Carry one 50.8 mm wafer, or smaller samples, face down under the turning platen of a small vacuum evaporator, and let the user slide it out by hand at the front for loading. Measured from the platen's axis and flat underside, rails at left and right have side walls at 34.1 mm and lips that reach in to 28 mm, 12 mm long and 3.44 mm down; a stop stands 34.1 mm behind the axis, and an M2.5 lock screw pushes up from below, 31 mm to the right. Wire clips hold the sample, each on an M2 screw that enters 2.8 mm from below and carries a nut 4 mm across flats, and their places must suit different samples; the load is 0.2 kg at most, at 300 °C, 5 × 10⁻⁶ mbar and 20 rpm, and 12 are needed a year.

A disc is equally wide at every angle, so it cannot cock and jam between the rails. At 68 mm it has 0.1 mm of play at each side and stops within 0.15 mm of the axis.

It is laser-cut from 3.04 mm stainless 304 sheet, which stands 300 °C in vacuum without a coating. That thickness leaves 0.4 mm for sliding, which the lock screw takes up. It also exceeds the clip screws' 2.8 mm, so their tips cannot hold the plate off the platen. Load does not decide it: 2.8 N with its own weight, over 56 mm between lips, gives about 0.4 MPa.

The M2 holes are drilled and tapped through in a jig. Eight lie at 30 mm radius, where a nut's corners clear the wafer by 2.3 mm. This circle has none at left and right, where the lips cover the plate. It has none at 30° and 150° either, 15 mm behind the axis: clips there would have to pass the lips as the plate slides, and a nut's corners would reach 28.3 mm sideways, 0.3 mm too far. The eight still take three clips 120° apart. Eight holes at 22 mm and four at 13 mm serve smaller samples.

The model, in build123d:

```python
"""Sample plate: z = 0 is its underside, which carries the sample; its top, at z = 3.04, meets the platen's underside. x points right, y to the rear."""

import math
from functools import cache
from build123d import *

SAMPLE_D = 68
SAMPLE_T = 3.04
INNER_R, MIDDLE_R, OUTER_R = 13, 22, 30  # the sample plate's circles of holes
SAMPLE_HOLES = [(INNER_R, 80 + 90 * k) for k in range(4)] + [(MIDDLE_R, 35 + 45 * k) for k in range(8)] + [(OUTER_R, 30 * k) for k in range(12) if k not in (0, 1, 5, 6)]  # none under the rails' lips, nor where a nut would strike them as the plate slides in


def sin(angle):
    return math.sin(math.radians(angle))


def cos(angle):
    return math.cos(math.radians(angle))


def polar(radius, angle, z=0):
    return (radius * cos(angle), radius * sin(angle), z)


def lifted(places, z):
    return [place * Pos(0, 0, z) for place in places]


CUT = Mode.SUBTRACT
STANDING = (Align.CENTER, Align.CENTER, Align.MIN)
HERE = [Location()]


def disc(d, z0, z1, places=HERE, mode=Mode.ADD):
    with Locations(*lifted(places, (z0 + z1) / 2)):
        Cylinder(d / 2, abs(z1 - z0), mode=mode)


def drill(d, places, depth):
    disc(d, -depth, 0, places, CUT)


@cache
def make_sample_plate():
    with BuildPart() as piece:
        Cylinder(SAMPLE_D / 2, SAMPLE_T, align=STANDING)
        drill(2, [Pos(polar(r, a, SAMPLE_T)) for r, a in SAMPLE_HOLES], SAMPLE_T)  # M2 through
    return piece.part


result = make_sample_plate()
```
